Lift-out dirt container of a robot vacuum; 60,000 a year. Datum: robot centre on the floor; x left, y rearward, z up; mm.

- It stands on ribs at z 16.5, in an opening from x -88.8 to 42.8 and y 31.2 to 113.8. Pockets beside the opening, 14 wide and reaching out to x 45.5 and -91.5, surround the lid's latches.
- Its own lid sits at z 76.5. Its three latches hook under the bin's catches at z 62, at (42, 45), (42, 100) and (-88, 72.5), with barbs 0.25 from the wall. Its lip reaches 3 down into the bin and carries a foam seal, squeezed from 3 to 2 against the inside of the walls.
- Dirty air enters through the front wall from a duct 42 wide, x ±21, z 21 to 36.5, which floats 1.5 down and 4 up.
- Clean air leaves by the left wall: y 58 to 90, z 28 to 43.5.
- Both joints are foam faces that the bin slides past.
- Inside, a 75 x 54 x 10 filter with a mesh screen stands before the outlet. A foam frame 4 thick, squeezed to about 3, seals it to the outlet wall.
- At least 250 ml of dirt, which must not fall back through the inlet. The owner should see the level.

Seeing the level means a clear plastic, and the bin gets dropped, so I choose PC with 2.4 mm walls. The tub draws downward; two short slides form the inlet and outlet.

A plain hole low in the front wall would let the dirt run out again. Behind it stands a chute, 17 mm deep inside, that opens at z 58, 39 mm above the bin's floor. Below that mouth, about 7,300 mm² × 39 mm leaves some 280 ml for dirt.

The inlet is 40 mm wide and set 1.25 mm above the duct's rest position, the middle of the duct's float. The walls taper by 0.6 degrees and the bottom edge has a 1.6 mm chamfer, so the bin slides in past the foam without peeling it.

Two rails hold filter and mesh against the outlet wall. Three catches stand 1 mm out for the lid's latches. Two are on one side and one on the other, so the lid fits only one way.

CAD program (CadQuery, mm):

```python
"""Dust bin."""

import math
import cadquery as cq

DRAFT = 0.6  # draft of moulded walls
LEAN = math.tan(math.radians(DRAFT))
FLOAT = 4
SINK = 1.5
DUCT_HALF = 21
DUCT_Z = (21, 36.5)
BIN, BIN_Z, BIN_WALL = (-88, 42, 32, 113), (16.5, 76.5), 2.4
BIN_CHAMFER = 1.6
CHUTE_DEPTH, CHUTE_Z = 20, 58  # the inlet rises in a chute, which keeps the dirt in
BIN_LATCHES = [(BIN[1], 45), (BIN[1], 100), (BIN[0], 72.5)]  # x, y; two on one side and one on the other key lid and bin
BIN_CATCH_Z = 62
FILTER_X = (25.7, 36.2)
MESH_T = 1.5
FAN = (82, 74)
TUNNEL_HALF = 16
TUNNEL_Z = (28, 43.5)


def prism(bounds, radius, z0, z1, grow=0, draft=DRAFT):
    """A rounded block, moved outward by grow at z0 and narrowing towards z1."""
    x0, x1, y0, y1 = bounds
    outline = (
        cq.Sketch()
        .rect(x1 - x0 + 2 * grow, y1 - y0 + 2 * grow)
        .vertices()
        .fillet(radius + grow)
        .reset()
    )
    return (
        cq.Workplane("XY", origin=((x0 + x1) / 2, (y0 + y1) / 2, z0))
        .placeSketch(outline)
        .extrude(z1 - z0, taper=draft)
    )


def bin_ports():
    """Inlet in the front wall, outlet in the left wall."""
    inlet = (
        cq.Workplane("XY", origin=(0, -10, sum(DUCT_Z) / 2 + (FLOAT - SINK) / 2))
        .box(2 * (DUCT_HALF - 1), BIN[2] + BIN_WALL + 11, DUCT_Z[1] - DUCT_Z[0], centered=(True, False, True))
        .edges("|Y")
        .fillet(2)
    )
    outlet = (
        cq.Workplane("XY", origin=(BIN[1] - BIN_WALL - 1, FAN[1 - 1], sum(TUNNEL_Z) / 2))
        .box(BIN_WALL + 41, 2 * TUNNEL_HALF, TUNNEL_Z[1] - TUNNEL_Z[0], centered=(False, True, True))
        .edges("|X")
        .fillet(2)
    ).translate((0, FAN[1] - FAN[0], 0))
    return inlet, outlet


low, high = BIN_Z
tub = prism(BIN, 4, high, low + BIN_CHAMFER).union(
    prism(BIN, 4, low + BIN_CHAMFER, low, -LEAN * (high - low - BIN_CHAMFER), 45)
)  # the chamfer leads it past the gaskets

# catches of the lid's latches
catches = (
    cq.Workplane("XY", origin=(0, 0, high))
    .pushPoints(BIN_LATCHES)
    .rect(2, 8)
    .extrude(BIN_CATCH_Z - high, taper=DRAFT)
)
tub = tub.union(catches)

chute = (-DUCT_HALF, DUCT_HALF, BIN[2] - 10, BIN[2] + CHUTE_DEPTH)
chute_wall = prism(chute, 2, low, CHUTE_Z, 1.9).cut(prism(chute, 2, CHUTE_Z, low, 0.1))
tub = tub.cut(prism(BIN, 4, high, low + BIN_WALL, -BIN_WALL).cut(chute_wall))
tub = tub.cut(prism(BIN, 4, high, high - 1, 0.7 - BIN_WALL, 45))

# rails of the filter
rail_x = FILTER_X[0] - MESH_T - 1.3
rails = (
    cq.Workplane("XY", origin=(0, 0, low + 1))
    .pushPoints([(rail_x, BIN[2] + BIN_WALL + 1.1), (rail_x, BIN[3] - BIN_WALL - 1.1)])
    .rect(2.6, 4.6)
    .extrude(high - low - 5, taper=DRAFT)
)
tub = tub.union(rails)

for port in bin_ports():
    tub = tub.cut(port)

result = tub
```
